A plastic door leaf on a delivery robot moves on three links. This part joins leaf and links. Distances are from the axis of the two cranks' pivot screws and from the lower crank's underside.

- Upper crank: top face at height 200; the part may hang on it.
- Guide link: top face 7 below the datum, its pivot 46 inboard and 17 to the rear. Its far pivot, 109 from there, has 0.5 of end play.
- All pivots are 6 mm shoulder screws in flanged bushes, 8 outside, with flanges 1 thick.
- Leaf: four screw posts end 12 ahead of the axis, 1 inboard and 25 outboard, at heights 28 and 168. Its seams must be adjustable.
- The bay's rim begins 4 ahead of the axis, stands between heights 6.6 and 192, and must stay clear.
- Load: 100 N down on the leaf's face, 25 ahead of the axis.
- The leaf must not bind or sag.
- Annual quantity: 2,000.

Everything meets in one bent strip of 3 mm S355: an upright strap 41 wide, an ear at the top and a foot at the bottom, both folded to the rear.

The ear lies over the upper crank and rests on it through the bush's flange, so it carries the weight. The foot passes under the lower crank with 2 mm to spare and only steers. If both ends carried weight, any error in height would make the door bind. The foot reaches inboard to the guide link's pivot. There the bush's flange touches the link, but the link tips at its far pivot and follows the foot: an error of 0.5 in height tilts it by only 0.3 degrees, which the end play allows.

The load bends the strap by at most 100 x 25 = 2,500 N mm. Beside a pair of screw holes 32 mm of width is left, and 32 x 3² / 6 = 48 mm³ gives 52 MPa. Strength would allow thinner sheet, but 3 mm is 3.4 times as stiff as 2 mm, and the leaf's seam depends on it.

The strap's rear face is 9 ahead of the axis, so it clears the bay's rim by 5. The ear passes 9 above the rim, and the foot 9.6 below it. The leaf's holes are 4.5 wide for small screws, to set the seams. The bushes' holes are reamed after bending, so that ear and foot line up.

The model, in FreeCAD:

```python
"""Upper left carrier. The origin is the robot's: the brief's datum lies at x = 71, y = -163, z = 682. Outboard is +x, and the front is -y."""

import math
import FreeCAD as App
import Part
from FreeCAD import Vector

TIERS = ((370, 637), (666, 878))  # each bay's deck, and the underside of its upper crank
CRANK_PIN = (71, -163)
GUIDE_PIN = (25, -146)
LINK_T = 4
BUSH_RIM = 1
FOOT_H = 10
PIN_D = 6
CARRIER_T, CARRIER_Y, CARRIER_X0, CARRIER_X1 = 3, -172, 63, 104
LEAF_SCREWS = [[(x, z) for z in zs for x in (70, 96)] for zs in ((510, 610), (710, 850))]  # in wide holes, to set the seams
UP = Vector(0, 0, 1)
REAR = Vector(0, 1, 0)


def round_corners(plate, radius, z, y_min):
    """Rounds the upright edges of a level plate, z at its mid-thickness, that lie behind y_min."""
    edges = [e for e in plate.Edges if abs(e.CenterOfMass.z - z) < 0.01 and e.CenterOfMass.y > y_min]
    return plate.makeFillet(radius, edges)


def carrier(tier):
    """The leaf's backbone: its foot takes the lower crank and the guide link, its ear the upper crank."""
    foot, ear = TIERS[tier][0] + FOOT_H, TIERS[tier][1] + LINK_T + BUSH_RIM
    width, root = CARRIER_X1 - CARRIER_X0, CARRIER_Y + CARRIER_T
    x, y = GUIDE_PIN
    front, tip = CARRIER_Y - CARRIER_T, root + 14
    low, high = foot + 2 * CARRIER_T, ear - CARRIER_T  # the bends' centres

    def p(py, pz):
        return Vector(CARRIER_X0, py, pz)

    def bend(r, z, side):
        """A quarter arc from the strap to the foot (side -1) or the ear (side 1)."""
        k = r * math.sqrt(0.5)
        return Part.Arc(p(root - r, z), p(root - k, z + side * k), p(root, z + side * r)).toShape()

    # strap, bends and ear in one side profile
    profile = Part.Wire([
        bend(2 * CARRIER_T, low, -1),
        Part.LineSegment(p(front, low), p(front, high)).toShape(),
        bend(2 * CARRIER_T, high, 1),
        Part.LineSegment(p(root, ear + CARRIER_T), p(tip, ear + CARRIER_T)).toShape(),
        Part.LineSegment(p(tip, ear + CARRIER_T), p(tip, ear)).toShape(),
        Part.LineSegment(p(tip, ear), p(root, ear)).toShape(),
        bend(CARRIER_T, high, 1),
        Part.LineSegment(p(CARRIER_Y, high), p(CARRIER_Y, low)).toShape(),
        bend(CARRIER_T, low, -1),
        Part.LineSegment(p(root, foot + CARRIER_T), p(root, foot)).toShape(),
    ])
    strap = Part.Face(profile).extrude(Vector(width, 0, 0))
    strap = round_corners(strap, 3, ear + CARRIER_T / 2, root + 1)

    outline = [(CARRIER_X0, root), (CARRIER_X1, root), (CARRIER_X1, root + 18), (x + 8, y + 8), (x - 8, y + 8), (x - 8, y - 8), (CARRIER_X0, root + 7)]
    points = [Vector(px, py, foot) for px, py in outline]
    sole = Part.Face(Part.makePolygon(points + points[:1])).extrude(UP * CARRIER_T)
    sole = round_corners(sole, 4, foot + CARRIER_T / 2, root + 1)
    strap = strap.fuse(sole).removeSplitter()

    holes = [Part.makeCylinder((PIN_D + 2) / 2, ear + CARRIER_T - foot, Vector(px, py, foot), UP) for px, py in (CRANK_PIN, GUIDE_PIN)]
    holes += [Part.makeCylinder(4.5 / 2, CARRIER_T, Vector(sx, front, sz), REAR) for sx, sz in LEAF_SCREWS[tier]]
    return strap.cut(holes)


result = carrier(1)
Part.show(result)
```
